A short shaft in a robot's wrist has a bevel gear at its inner end and a 90 mm spur gear at its outer end, and needs a bearing carrier that can be built on the bench. Distances run outward along the shaft from the bevels' apex. The aluminium wrist casting has a 44 mm bore, open from 29 mm, and a 65 mm recess from 58 to 66 with three M4 threads on a 53 circle.

The bevel gear, 43 mm across, ends at 29, and a 1 mm shim follows. The spur gear starts at 68 and sweeps right over the recess. Two 12 x 28 x 8 ball bearings carry the shaft. The bevel's tooth force is 790 N at peak, acting 17 mm from the apex, at up to 2,740 rpm in grease. 500 a year.

The bevel's force acts outside both bearings, so they should stand as far apart as the space allows: at 30 to 38 and 58 to 66, with 28 mm between centres. The inner one then carries 790 × 45 / 28, about 1.3 kN from the bevel.

The carrier is turned from C45, which keeps the bearing seats round and hard-wearing in an aluminium casting. Its body is 43.96 mm, a sliding fit in the 44 bore, and the 43 mm bevel gear passes through that bore already mounted.

A 64 mm flange, 8 thick, fills the recess and ends flush at 66. Three M4 heads are sunk 4.2 mm into it, since the spur gear passes 2 mm above. The inner bearing is pressed into 27.99. The outer one slides in 28.02, so the two can't be forced against each other. Between them a 24 mm bore leaves a shoulder for the inner one, and 0.3 mm of room behind the outer.

The model, in CadQuery:

```python
"""Cross cartridge."""

import cadquery as cq

CLEAR = {4: 4.5}
SINK = {4: 8}
PRESS = 0.02
PLAY = 0.04
LEAD_IN = 0.8
MITRE_BACK = 29  # from the apex to the end of the bore
BEARING_OUTSIDE, BEARING_WIDTH = 28, 8
CARTRIDGE_D = 44
FAR_FLOOR = 66
CROSS_FLANGE = 64
CROSS_SEAT = FAR_FLOOR - 8
CARTRIDGE_START = MITRE_BACK + 1


def cartridge_bore():
    """The bearing at the mitre is pressed against its shoulder; the other one's outer ring floats."""
    fast = (BEARING_OUTSIDE - PRESS / 2) / 2
    free = (BEARING_OUTSIDE + PRESS) / 2
    way, width, c = BEARING_OUTSIDE / 2 - 2, BEARING_WIDTH, 0.5
    return [
        (fast + c, CARTRIDGE_START),
        (fast, CARTRIDGE_START + c),
        (fast, CARTRIDGE_START + width),
        (way, CARTRIDGE_START + width),
        (way, FAR_FLOOR - width - 0.3),
        (free, FAR_FLOOR - width - 0.3),
        (free, FAR_FLOOR - c),
        (free + c, FAR_FLOOR),
    ]


def cartridge_outside(flange_d, seat_z):
    body, flange, c = (CARTRIDGE_D - PLAY) / 2, flange_d / 2, LEAD_IN
    return [
        (body - c, CARTRIDGE_START),
        (body, CARTRIDGE_START + c),
        (body, seat_z),
        (flange, seat_z),
        (flange, FAR_FLOOR - c),
        (flange - c, FAR_FLOOR),
    ]


body = (
    cq.Workplane("XZ")
    .polyline(cartridge_outside(CROSS_FLANGE, CROSS_SEAT) + cartridge_bore()[::-1])
    .close()
    .revolve(360, (0, 0, 0), (0, 1, 0))
)

result = (
    body.copyWorkplane(cq.Workplane("XY", origin=(0, 0, FAR_FLOOR)))
    .polarArray(26.5, 60, 360, 3)
    .cboreHole(CLEAR[4], SINK[4], 4.2)
)
```
